Design the upper housing of a round robot vacuum that bumps into furniture, 60,000 a year. From floor and centre axis, front −y, it meets a base 300 mm across at z 24 (lip 297 across, 2.5 high) and five 2.9 mm tapping screws from columns ending at z 61, radius 137, at 0, ±96 and ±148° from the front; a bin 132 × 120, centred at y 50, drops in to z 30.8, hooks on by side nibs at z 40, needs finger room at its front handle and under its cover's rear tab (30 wide, to y 124), and meets a 77 × 32 air frame at y 9 and a 70 mm ring at y 72. A lid plugs in by 15.6 mm pegs at x ±89, y ±68 and 7 × 3 keys at x ±47.5, y −117, a 36 × 44 button sits at y −80, z 72.4, with a 4 mm stem down to its switch and a lamp below it at y −88, a front band clips in at x ±35, ±100, z 46, a charging plug enters at +x, z 34, and 4 l/s of air leaves rearward.

Knocks, snaps and many openings in one piece point to ABS, injection moulded with a 2.8 mm outer wall. The bin's pocket hangs from the deck and draws at 1°, with 0.7 mm of play round the bin at the top. Its catches are part of the pocket's wall: a tongue 14 mm wide between two 2.6 mm slots, rooted at z 66, so some 26 mm of wall bends while a 1 mm barb passes the bin's nib.

Screw bosses reach down to z 60 and sit 1 mm deep in the columns, which centres them. The lid's sockets are open below, so its pegs can catch under their ends. Twenty rear slots, 2.3 mm high, give 5.2 cm², so 4 l/s leaves at about 8 m/s. These slots, the band's windows and the plug's 11 mm hole face sideways and need side cores. A sloping notch at the rear lets a fingertip under the lid.

The part in FreeCAD (millimetres):

```python
"""Shell."""

import FreeCAD as App
import Part
from FreeCAD import Vector
from math import acos, asin, atan2, cos, radians, sin, sqrt, tan

WALL = 2.8  # base and shell
THIN = 1.6  # inner mouldings
DRAFT = 1
FINE_DRAFT = 0.6  # ribs, bosses and bores
LARGE_PILOT = 2.3
LARGE_BOSS = 6
RADIUS, HEIGHT = 150, 80
SEAM = 24
LIP, LIP_HIGH = 1.2, 2.5
SHOULDER_R, SHOULDER_Z, SHOULDER_ROUND = 149.2, 66, 11.5
CREASE_R, CREASE_Z = 143, 76
RIM_R, RIM_Z = 134, 77
DECK_R, DECK_Z, CROWN = 127, 73, 2.6
CASE_SCREW_R, CASE_SCREW_ANGLES = 137, (0, 96, -96, 148, -148)
COLUMN_TOP = 61
RIB = 1.4
SLOT_Y = 5
SLOT_L = 72
FAN_Y = 72
SCROLL_TOP = 26.5
SEAL_Z = SCROLL_TOP + THIN
GASKET_W = 4
BIN_Y, BIN_W, BIN_L, BIN_ROUND = 50, 132, 120, 11
BIN_Z = 30.8
BIN_TOP = 73.8
BIN_PLAY = 0.7
POCKET_FLOOR = SEAL_Z + 0.5
CATCH_Z = 40
CATCH_ROOT = 66
CATCH_W = 14
CATCH_SLOT = 2.6
CATCH_BARB = 1
CATCH_ANGLE = 45
NIB = 0.9
SCOOP_D, SCOOP_Y, SCOOP_Z = 48, 1, 62
TAB_ROOM_W, TAB_ROOM_L, TAB_ROOM_Z = 28, 22, 59  # room for a finger under the tab
TOWER_FOOT_R = 31
PEG_X = 89
PEG_Y = 68
PEG_D = 16
SOCKET_Z = 67.4
VEE_Y = -51
VEE_ROUND = 24
VEE_ANGLE = 17.5
VEE_DEPTH = 0.8
KEY_X = 47.5
KEY_Y = -117
KEY_L = 7
KEY_W = 3
NOTCH_Y, NOTCH_W, NOTCH_L, NOTCH_ROUND, NOTCH_Z, NOTCH_SLOPE = 124, 34, 30, 12, 71, 35
BUTTON_Y, BUTTON_CORNER_X, BUTTON_CORNER_Y, BUTTON_CORNER_R, BUTTON_TIP_Y, BUTTON_TIP_R = -80, 8, -10, 10, 17, 7
BEZEL_Z = 72.4
STEM_D = 4
GRILLE_Z, GRILLE_PITCH, GRILLE_SLOT_H, GRILLE_SINK = 48, 5.3, 2.3, 0.5
GRILLE_ROWS = [((8, 24), (28, 41), (42, 48)), ((8, 21.5), (26, 36.5), (37.5, 44.5)), ((8, 19), (23.5, 33), (34, 41))]
GRILLE_W, GRILLE_EDGE_W, GRILLE_H, GRILLE_MIDDLE_W = 105, 83, 31, 6
BAND_R = 152
BAND_T = 2.2
BAND_Z = 46
CLIP_XS, CLIP_ARM_L, CLIP_ARM_T, CLIP_ARM_H, CLIP_BARB = (35, 100), 10, 1.2, 5, 0.6
LAMP_Y = -88
JACK_X = 144.5
JACK_Z = 34
JACK_HOLE = 11
CASE_SCREWS = [Vector(CASE_SCREW_R * sin(radians(a)), -CASE_SCREW_R * cos(radians(a)), 0) for a in CASE_SCREW_ANGLES]
PEGS = [Vector(s * PEG_X, t * PEG_Y, 0) for s in (-1, 1) for t in (-1, 1)]
BUTTON = Vector(0, BUTTON_Y, 0)


def lean(height, draft=DRAFT):
    """How far a drafted face leans over a height."""
    return abs(height) * tan(radians(draft))


def rounded(corners, radius):
    """A closed outline with straight sides and rounded corners."""
    arcs = []
    for i, corner in enumerate(corners):
        back = (corners[i - 1] - corner).normalize()
        ahead = (corners[(i + 1) % len(corners)] - corner).normalize()
        half = back.getAngle(ahead) / 2
        middle = (back + ahead).normalize()
        reach = radius / tan(half)
        arcs.append((corner + back * reach, corner + middle * (radius / sin(half) - radius), corner + ahead * reach))
    edges = []
    for i, (start, mid, end) in enumerate(arcs):
        edges += [Part.makeLine(arcs[i - 1][2], start), Part.Arc(start, mid, end).toShape()]
    return Part.Wire(edges)


def oblong(length, width, corner, at, z):
    x, y = at
    corners = [Vector(x + s * length / 2, y + t * width / 2, z) for s, t in ((-1, -1), (1, -1), (1, 1), (-1, 1))]
    return rounded(corners, corner) if corner else Part.makePolygon(corners + corners[:1])


def prism(length, width, corner, at, root, tip, draft=DRAFT):
    """An oblong extruded from the height root to the height tip; it narrows by the draft on the way."""
    outline = oblong(length, width, corner, at, root)
    if not draft:
        return Part.Face(outline).extrude(Vector(0, 0, tip - root))
    inset = lean(tip - root, draft)
    end = oblong(length - 2 * inset, width - 2 * inset, corner - inset if corner else 0, at, tip)
    return Part.makeLoft([outline, end], True, True)


def boss(d, root, tip, draft=FINE_DRAFT):
    """A round boss or hole, d across at its tip, and wider at its root by the draft."""
    return Part.makeCone(d / 2 + lean(tip - root, draft), d / 2, abs(tip - root), Vector(0, 0, root), Vector(0, 0, tip - root))


def pilot_hole(d, mouth, end):
    """A drafted hole with a lead-in, d across where the screw's thread bites."""
    r = d / 2 + lean(d, FINE_DRAFT)
    return turned((0, mouth), (r + 0.3, mouth), (r, mouth + 0.3), (r - lean(end - mouth, FINE_DRAFT), end), (0, end))


def turned(*corners):
    """A profile of (radius, height) corners revolved about z."""
    points = [Vector(r, 0, z) for r, z in corners]
    return revolved(Part.makePolygon(points + points[:1]))


def revolved(wire):
    return Part.Face(wire).revolve(Vector(0, 0, 0), Vector(0, 0, 1), 360)


def crown_arc(radius, edge, crown):
    """The arc of a shallow dome, level at the axis, down to the height edge."""
    r = (radius ** 2 + crown ** 2) / (2 * crown)
    half = asin(radius / r) / 2
    middle = Vector(r * sin(half), 0, edge + crown - r * (1 - cos(half)))
    return Part.Arc(Vector(0, 0, edge + crown), middle, Vector(radius, 0, edge)).toShape()


def dome(radius, edge, crown, rim):
    """A shallow dome that rises by crown over the height edge, revolved with the corners that close it."""
    corners = [(radius, edge), *rim, (0, edge + crown)]
    return revolved(Part.Wire([crown_arc(radius, edge, crown), Part.makePolygon([Vector(r, 0, z) for r, z in corners])]))


def button_outline(grow, z):
    """The button's rounded triangle."""
    corner, tip = BUTTON_CORNER_R + grow, BUTTON_TIP_R + grow
    left, right, rear = Vector(-BUTTON_CORNER_X, BUTTON_CORNER_Y, z), Vector(BUTTON_CORNER_X, BUTTON_CORNER_Y, z), Vector(0, BUTTON_TIP_Y, z)
    side = rear - right
    angle = atan2(side.y, side.x) - acos((corner - tip) / side.Length)
    out_right, out_left, ahead = Vector(cos(angle), sin(angle), 0), Vector(-cos(angle), sin(angle), 0), Vector(0, -corner, 0)
    return Part.Wire([
        Part.makeLine(left + ahead, right + ahead),
        Part.Arc(right + ahead, right + Vector(corner, 0, 0), right + out_right * corner).toShape(),
        Part.makeLine(right + out_right * corner, rear + out_right * tip),
        Part.Arc(rear + out_right * tip, rear + Vector(0, tip, 0), rear + out_left * tip).toShape(),
        Part.makeLine(rear + out_left * tip, left + out_left * corner),
        Part.Arc(left + out_left * corner, left - Vector(corner, 0, 0), left + ahead).toShape(),
    ])


def vee_outline(grow, z):
    """The round-ended V that frames the button, open to the front."""
    r, a = VEE_ROUND + grow, radians(VEE_ANGLE)
    x, y = r * cos(a), VEE_Y + r * sin(a)
    far = x + (y + RADIUS) * tan(a)
    arc = Part.Arc(Vector(x, y, z), Vector(0, VEE_Y + r, z), Vector(-x, y, z)).toShape()
    sides = Part.makePolygon([Vector(-x, y, z), Vector(-far, -RADIUS, z), Vector(far, -RADIUS, z), Vector(x, y, z)])
    return Part.Wire([arc, sides])


def outline_prism(outline, grow, root, tip, draft):
    """The button's or the V's outline, grown at the height root and narrowed by the draft at the height tip."""
    return Part.makeLoft([outline(grow, root), outline(grow - lean(tip - root, draft), tip)], True, True)


def bin_prism(grow, root, tip):
    return prism(BIN_W + 2 * grow, BIN_L + 2 * grow, BIN_ROUND + grow, (0, BIN_Y), root, tip)


def along_y(wire, length):
    """An outline in x and z, extruded along y."""
    return Part.Face(wire).extrude(Vector(0, length, 0))


def shell_form(inset):
    """The shell's outer form, or with inset the room inside it."""
    side, bottom = RADIUS - inset, SEAM - 1 if inset else SEAM
    foot = [(side, SEAM), (side, bottom)] if inset else [(side, SEAM + 0.4), (side - 0.4, SEAM)]
    shoulder = Vector(SHOULDER_R - inset, 0, SHOULDER_Z)
    crease = Vector(CREASE_R - inset * 0.55, 0, CREASE_Z - inset * 0.95)
    deck = Vector(DECK_R + inset * 0.25, 0, DECK_Z - inset)
    chord, r = shoulder - crease, SHOULDER_ROUND - inset
    sagitta = r - sqrt(r ** 2 - (chord.Length / 2) ** 2)
    middle = (crease + shoulder) * 0.5 + Vector(-chord.z, 0, chord.x).normalize() * sagitta
    return revolved(Part.Wire([
        crown_arc(deck.x, deck.z, CROWN),
        Part.makePolygon([deck, Vector(RIM_R + inset * 0.2, 0, RIM_Z - inset), crease]),
        Part.Arc(crease, middle, shoulder).toShape(),
        Part.makePolygon([shoulder] + [Vector(x, 0, z) for x, z in (*foot, (0, bottom), (0, DECK_Z + CROWN - inset))]),
    ]))


def grille_slot(start, end, row, y):
    """A round-ended slot from x = start to x = end, cut from y outwards."""
    r, z = GRILLE_SLOT_H / 2, GRILLE_Z + row * GRILLE_PITCH
    a, b = start + r, end - r
    return along_y(Part.Wire([
        Part.makeLine(Vector(a, y, z - r), Vector(b, y, z - r)),
        Part.Arc(Vector(b, y, z - r), Vector(end, y, z), Vector(b, y, z + r)).toShape(),
        Part.makeLine(Vector(b, y, z + r), Vector(a, y, z + r)),
        Part.Arc(Vector(a, y, z + r), Vector(start, y, z), Vector(a, y, z - r)).toShape(),
    ]), RADIUS + 1 - y)


def grille_slots():
    """The twenty exhaust slots."""
    slots = []
    for row in range(-2, 3):
        for start, end in GRILLE_ROWS[abs(row)][:2]:
            slots += [grille_slot(start, end, row, RIM_R), grille_slot(-end, -start, row, RIM_R)]
    return slots


def clip_root(x):
    """Where a clip of the band leaves its inner face."""
    return -sqrt((BAND_R - BAND_T) ** 2 - x ** 2)


def clip_windows():
    """The windows that the band's clips pass."""
    windows = []
    for x in CLIP_XS:
        for s in (-1, 1):
            window = prism(CLIP_ARM_T + CLIP_BARB + 1, CLIP_ARM_H + 1, 0, (s * (x - CLIP_BARB / 2 - 0.2), BAND_Z), 0, -(CLIP_ARM_L + 5), FINE_DRAFT)
            windows.append(window.rotated(Vector(0, 0, 0), Vector(1, 0, 0), 90).translated(Vector(0, clip_root(x) - 4, 0)))
    return windows


def catch_profile():
    """Where the bin's side and the pocket's wall lie at the catch, and the height of the catch's sloping face over x."""
    side, wall = BIN_W / 2 - 0.5 - lean(BIN_TOP - CATCH_Z), BIN_W / 2 + BIN_PLAY - lean(RIM_Z - CATCH_Z)
    return side, wall, lambda x: CATCH_Z + (side + NIB - x) * tan(radians(CATCH_ANGLE))


def catch_window(s, top):
    """The window under a catch, and the two slots that free its tongue."""
    x = s * (catch_profile()[1] - CATCH_BARB + 2.7)
    window = [prism(6, CATCH_W + 2 * CATCH_SLOT, 0, (x, BIN_Y), POCKET_FLOOR, top, FINE_DRAFT)]
    for t in (-1, 1):
        window.append(prism(6, CATCH_SLOT, 0, (x, BIN_Y + t * (CATCH_W + CATCH_SLOT) / 2), POCKET_FLOOR, CATCH_ROOT, FINE_DRAFT))
    return window


top, rear = HEIGHT, BIN_Y + BIN_L / 2
_, wall, slope = catch_profile()
foot, tip = slope(wall) + 0.05, slope(wall - CATCH_BARB) + 0.05

# The room inside, less all that hangs from the deck
hanging = [
    bin_prism(BIN_PLAY + 2.2, RIM_Z, POCKET_FLOOR),
    boss(SCOOP_D + 4.4 - 2 * lean(RIM_Z - SCOOP_Z + 2.2, 3), RIM_Z, SCOOP_Z - 2.2, 3).translated(Vector(0, SCOOP_Y, 0)),
    prism(TAB_ROOM_W + 4.4, 2 * TAB_ROOM_L + 4.4, 10.2, (0, rear), RIM_Z, TAB_ROOM_Z - 2.2),
    prism(NOTCH_W + 6, NOTCH_L + 6, NOTCH_ROUND + 3, (0, NOTCH_Y), RIM_Z, NOTCH_Z - 2.2, NOTCH_SLOPE),
]
hanging += [boss(PEG_D + 3.6, top, SOCKET_Z).translated(peg) for peg in PEGS]
hanging += [boss(LARGE_BOSS, top, COLUMN_TOP - 1).translated(screw) for screw in CASE_SCREWS]
hanging.append(outline_prism(button_outline, 2.5, RIM_Z, BEZEL_Z - 2.2, 5).translated(BUTTON))
hanging.append(boss(STEM_D + 3.2, top, BEZEL_Z - 6).translated(BUTTON))
for s in (-1, 1):
    for x in CLIP_XS:
        end, rise = clip_root(x) + CLIP_ARM_L, lean(RIM_Z - BAND_Z, FINE_DRAFT)
        hanging.append(prism(RIB + 2 * rise, 20, 0, (s * (x + (CLIP_ARM_T + RIB) / 2 + 0.1), end + rise - 10), RIM_Z, BAND_Z - 6, FINE_DRAFT))
room = shell_form(WALL)
for body in hanging:
    room = room.cut(body)

shell = shell_form(0).cut(room)
shell = shell.cut(turned((0, SEAM), (RADIUS - LIP, SEAM), (RADIUS - LIP - 0.05, SEAM + LIP_HIGH + 0.3), (0, SEAM + LIP_HIGH + 0.3)))
shell = shell.cut([pilot_hole(LARGE_PILOT, COLUMN_TOP - 1, DECK_Z + 1).translated(screw) for screw in CASE_SCREWS])

# Sunken V round the button
vee = dome(DECK_R - 0.5, DECK_Z - VEE_DEPTH, CROWN, [(DECK_R - 0.5 + 1, top), (0, top)])
shell = shell.cut(vee.common(outline_prism(vee_outline, 4, RIM_Z, BEZEL_Z - 1, 55)))
shell = shell.cut(outline_prism(button_outline, 0.15, top, BEZEL_Z, FINE_DRAFT).translated(BUTTON))
stem_r = (STEM_D + 0.4) / 2
stem_hole = turned((0, BEZEL_Z), (stem_r + 0.4, BEZEL_Z), (stem_r, BEZEL_Z - 0.4), (stem_r, BEZEL_Z - 6), (0, BEZEL_Z - 6))
shell = shell.cut(stem_hole.translated(BUTTON))
shell = shell.cut(Part.makeCylinder(2, 3, Vector(0, LAMP_Y, BEZEL_Z - 3)))

# Bin pocket, its finger scoop and its two air openings
shell = shell.cut(bin_prism(BIN_PLAY, RIM_Z, BIN_Z))
shell = shell.cut(boss(SCOOP_D - 2 * lean(RIM_Z - SCOOP_Z, 3), RIM_Z, SCOOP_Z, 3).translated(Vector(0, SCOOP_Y, 0)))
shell = shell.cut(Part.makeCylinder(TOWER_FOOT_R + GASKET_W + 1, BIN_Z - POCKET_FLOOR, Vector(0, FAN_Y, POCKET_FLOOR)))
shell = shell.cut(prism(SLOT_L + 8, 33.5, 6, (0, SLOT_Y + 3.75), BIN_Z, POCKET_FLOOR, 0))

# The bin's catches, and the room under its cover's tab
for s in (-1, 1):
    for opening in catch_window(s, foot):
        shell = shell.cut(opening)
    barb = [(wall + 0.5, foot), (wall, foot), (wall - CATCH_BARB, tip), (wall - CATCH_BARB, tip + 0.4), (wall + 0.5, tip + 4.5)]
    points = [Vector(s * x, BIN_Y - CATCH_W / 2 + 0.5, z) for x, z in barb]
    shell = shell.fuse(along_y(Part.makePolygon(points + points[:1]), CATCH_W - 1)).removeSplitter()
shell = shell.cut(prism(TAB_ROOM_W, 2 * TAB_ROOM_L, 8, (0, rear), RIM_Z, TAB_ROOM_Z))

# Open-ended sockets and key slots for the lid, and the notch that lets a fingertip under its lip
shell = shell.cut([boss(PEG_D, top, SOCKET_Z).translated(peg) for peg in PEGS])
shell = shell.cut([prism(KEY_L + 0.6, KEY_W + 0.6, 1, (s * KEY_X, KEY_Y), RIM_Z, DECK_Z - 3, 0) for s in (-1, 1)])
shell = shell.cut(prism(NOTCH_W, NOTCH_L, NOTCH_ROUND, (0, NOTCH_Y), RIM_Z + 0.2, NOTCH_Z, NOTCH_SLOPE))

# Exhaust grille in its sunken panel
corners = [Vector(s * w / 2, DECK_R, GRILLE_Z + s * z)
           for s in (-1, 1) for w, z in ((GRILLE_EDGE_W, -GRILLE_H / 2), (GRILLE_W, 0), (GRILLE_EDGE_W, GRILLE_H / 2))]
panel = along_y(rounded(corners, 3), RADIUS + 1 - DECK_R)
blind = []
for row in range(-2, 3):
    start, end = GRILLE_ROWS[abs(row)][2]
    for a, b in ((-GRILLE_MIDDLE_W / 2, GRILLE_MIDDLE_W / 2), (start, end), (-end, -start)):
        blind.append(grille_slot(a, b, row, DECK_R))
for bodies, sink in (([panel], GRILLE_SINK), (blind, 2 * GRILLE_SINK)):
    core = turned((0, SEAM), (RADIUS - sink, SEAM), (SHOULDER_R - sink, SHOULDER_Z), (0, SHOULDER_Z))
    shell = shell.cut([body.cut(core) for body in bodies])
shell = shell.cut(grille_slots())

# Windows for the band's clips, and the hole for the charger's plug
shell = shell.cut(clip_windows())
shell = shell.cut(Part.makeCylinder(JACK_HOLE / 2, RADIUS + 1 - JACK_X, Vector(JACK_X, 0, JACK_Z), Vector(1, 0, 0)))

result = shell.removeSplitter()
Part.show(result)
```
